Where the customer's water hoses meet the unit's own copper tubes, a fixed block must take the pull of the spanner. It has two separate passages, supply and return.

Datum: the case floor's upper face and the rear panel's outside face. The hose ports are SAE J1926-6 (9/16-18, 12.7 deep), 39.1 mm apart, 31.3 mm above the floor, with faces 0.5 mm proud of the panel. The panel is 2 mm thick, with 22 mm holes. On the inner side, the same port is needed in line with each, for the tube fittings. Three M3 screws come up through the floor in a row, 26 mm apart, 23 mm in front of the panel's outside face, the middle one midway between the ports.

A paddle flow switch, M10 × 1, stands upright on the return, which is the right-hand port seen from outside; its paddle reaches 13 mm below its seat. Water: 7.6 L/min, 6.9 bar, up to 55 °C. We build 1,000 units a year.

Water and fine threads suit brass, so the block is milled from C360 and nickel plated. It is 68 mm wide, 46 high and 28 deep, and stands flat on the floor on its three M3 threads.

Two 21 mm bosses, 9.5 mm high, carry the hose ports through the panel with 0.5 mm of room all round. Each passage is a straight 12.9 mm bore, threaded from both ends. The length of 37.5 mm holds two threads of 12.7 mm with 12 mm between them. Conical seats at all four mouths take the fittings' O-rings.

The top lies 14.7 mm above the bores' axes. From there the switch's paddle dips nearly 5 mm into the return stream without touching the far wall. Pressure hardly matters: the thinnest wall, round the seats in the bosses, is still 2.6 mm.

The model, in CadQuery:

```python
"""Manifold. Two passages, each with an SAE J1926-6 port at both ends.

The origin lies midway between the passages' axes, in the block's inner face:
31.3 above the floor and 37 in front of the rear panel's outside face.
y points up, z out through the panel. PORT_Z counts from the floor's underside, T lower.
"""

from math import radians, tan
import cadquery as cq

M3_D, M3_PITCH, M3_CORE = 3, 0.5, 2.5
SAE_6_D, SAE_6_CORE = 14.29, 12.9  # 9/16-18
M10_FINE_D, M10_FINE_PITCH, M10_FINE_CORE = 10, 1, 9
SIDES = (-1, 1)

T = 2
PORT_Z = 33.3
PORT_PITCH = 39.1
MANIFOLD_W = 68
MANIFOLD_H = 46
MANIFOLD_T = 28
BOSS_D = 21
BOSS_H = 9.5
PORT_DEPTH = 12.7
MANIFOLD_L = MANIFOLD_T + BOSS_H
PORTS = [(s * PORT_PITCH / 2, 0) for s in SIDES]
MANIFOLD_FEET = [(x, 0) for x in (-26, 0, 26)]
FLOW_PORT, FLOW_TAP = (PORT_PITCH / 2, T - PORT_Z + MANIFOLD_H, MANIFOLD_L / 2), 13  # in the return
SEAT_D, SEAT_ANGLE = 15.7, 12  # O-ring seat of SAE J1926-6
SEAT_DEPTH = (SEAT_D - SAE_6_D) / 2 / tan(radians(SEAT_ANGLE))
BLOCK_R = 3
SMALL_TAP_DEPTH = 7.5


def drilled_depth(pitch, depth):
    return depth + 3 * pitch


# Block and port bosses
manifold = (
    cq.Workplane("XY", origin=(0, T - PORT_Z + MANIFOLD_H / 2, 0))
    .box(MANIFOLD_W, MANIFOLD_H, MANIFOLD_T, centered=(True, True, False))
    .edges("|Z")
    .fillet(BLOCK_R)
)
bosses = (
    cq.Workplane("XY", origin=(0, 0, MANIFOLD_T))
    .pushPoints(PORTS)
    .circle(BOSS_D / 2)
    .extrude(BOSS_H)
)
manifold = manifold.union(bosses)

# One passage, with a thread and an O-ring seat at each end
passage = (
    cq.Workplane("XZ")
    .polyline([
        (0, 0),
        (SEAT_D / 2, 0),
        (SAE_6_D / 2, SEAT_DEPTH),
        (SAE_6_D / 2, PORT_DEPTH),
        (SAE_6_CORE / 2, PORT_DEPTH),
        (SAE_6_CORE / 2, MANIFOLD_L - PORT_DEPTH),
        (SAE_6_D / 2, MANIFOLD_L - PORT_DEPTH),
        (SAE_6_D / 2, MANIFOLD_L - SEAT_DEPTH),
        (SEAT_D / 2, MANIFOLD_L),
        (0, MANIFOLD_L),
    ])
    .close()
    .revolve(360, (0, 0, 0), (0, 1, 0))
)
for x, y in PORTS:
    manifold = manifold.cut(passage.translate((x, y, 0)))

# Tapped holes for the feet
manifold = (
    manifold.copyWorkplane(cq.Workplane("XZ", origin=(0, T - PORT_Z, MANIFOLD_T / 2)))
    .pushPoints(MANIFOLD_FEET)
    .cboreHole(M3_CORE, M3_D, SMALL_TAP_DEPTH, drilled_depth(M3_PITCH, SMALL_TAP_DEPTH))
)

# Flow port
manifold = (
    manifold.copyWorkplane(cq.Workplane("ZX", origin=FLOW_PORT))
    .pushPoints([(0, 0)])
    .cboreHole(M10_FINE_CORE, M10_FINE_D, FLOW_TAP, drilled_depth(M10_FINE_PITCH, FLOW_TAP))
)

result = manifold
```
